The aluminium piston of our shock must never touch the cylinder, and oil must not leak past it. Design the sliding ring between them.

- Cylinder: 40 mm bore, chromed and finely finished.
- Piston: 39.6 mm outside, with a groove 8 mm wide and 37.9 mm in root diameter.
- In the middle of that groove, a deeper one holds a 35.5 x 1.5 mm rubber O-ring, which will press your part outward.

The ring has to go over the piston's rim by hand. It slides at up to 2 m/s with up to 8 MPa across it, in oil from -20 to 100 °C.

Plan on 20,000 a year.

PTFE slides on chrome with little friction and lets the O-ring press it outward. The ring is turned from it and slit on a mill, with no mould to pay for.

It is 1 mm thick, 39.95 mm outside and 37.95 mm inside. That leaves 0.05 mm on the diameter in the cylinder until the O-ring takes up the play. It stands proud of the piston's 39.6 mm, so the metal stays clear. Its width of 7.8 mm leaves 0.2 mm in the groove, more than the 0.07 mm it grows over 80 K.

The 0.5 mm slit lets it open over the piston's rim. The slit is also the weak point. PTFE grows faster than the steel round it by roughly 0.013 mm per kelvin along the circumference, so the slit, 0.66 mm wide once the O-ring has pressed the ring out to the bore, closes after some 50 K. Above that the ring presses harder on the bore. Friction with hot oil has to be tested.

The straight slit also misses the brief: until heat shuts it, oil leaks through it past the piston's rim, by an opening of some 0.66 x 0.2 mm. Before the ring is made, the slit must become a step: two slits 1.2 mm wide, one from each edge to the middle of the width, 8 mm apart round the ring and joined by a blade cut along the middle, so that the ends overlap and touch. At 1.2 mm the slits also stay open at 100 °C.

CAD program (CadQuery, mm):

```python
"""Piston band."""

import cadquery as cq

RUN = 0.05
SLIP = 0.1
BORE = 40
BAND_W = 8
BAND_T = 1
BAND_GAP = 0.5

band = (
    cq.Workplane("XY")
    .circle((BORE - RUN) / 2)
    .circle((BORE - RUN - 2 * BAND_T) / 2)
    .extrude(BAND_W - 2 * SLIP)
)
gap = cq.Workplane("XY").box(BORE, BAND_GAP, BORE, centered=(False, True, True))

result = band.cut(gap)
```
